Needed: 120 a year of an adjustable shelf for the glazed side bay of a bookcase.

- The uprights are 460 mm apart. The space runs 422 mm from the back of the front frame to the back panel.
- Four supports carry the shelf, two at each end, centred 45 mm from the front and from the back of that space. Each reaches 12 mm in from the upright and is 8 mm wide. A collar 1 mm thick lies against the upright.
- Load: two rows of books, together 61 kg per metre, with no more than 5 mm of sag after years.
- Empty, it must not tip under 100 N pressed 25 mm behind its front edge.
- The owner moves it by hand, and takes it out through a door opening 324 mm wide and 996 mm high.
- Humidity swings between 35 and 65 %.

A plain board does this job: edge-glued pine, sawn to 457 × 415.5 × 18 mm, grain along the length. The length leaves 0.5 mm to the collar at each end, so the shelf keeps the supports from working out. Its diagonal on edge, √(457² + 18²) = 457.4 mm, still passes between the collars, so it can be tilted and taken out through the door.

The front edge stands 5 mm behind the frame and the rear has 1.5 mm of room. The shelf weighs about 1.7 kg, or 16.8 N. Its centre is 168 mm behind the front supports and the pressing hand 15 mm ahead of them, so it tips at 16.8 × 168 / 15 = 188 N. Sag between the four points is estimated at 1.2 mm new and 2.4 mm after creep, to be tested.

CAD program (CadQuery, mm):

```python
"""Wing top shelf. Lies on four supports, and comes out through the doors when tilted."""

import cadquery as cq

WING_WIDTH = 480
WING_DEPTH = 450
UPRIGHT = 20
PLY = 6
SHELF_SETBACK = 5
SHELF_PLAY = 1.5
SHELF = 18
FRAME = 22

clear = WING_WIDTH - UPRIGHT
board_deep = WING_DEPTH - FRAME - PLY

shelf = cq.Workplane("XY", origin=(0, SHELF_SETBACK, 0)).box(
    clear - 2 * SHELF_PLAY,
    board_deep - SHELF_PLAY - SHELF_SETBACK,
    SHELF,
    centered=(True, False, False),
)

result = shelf
```
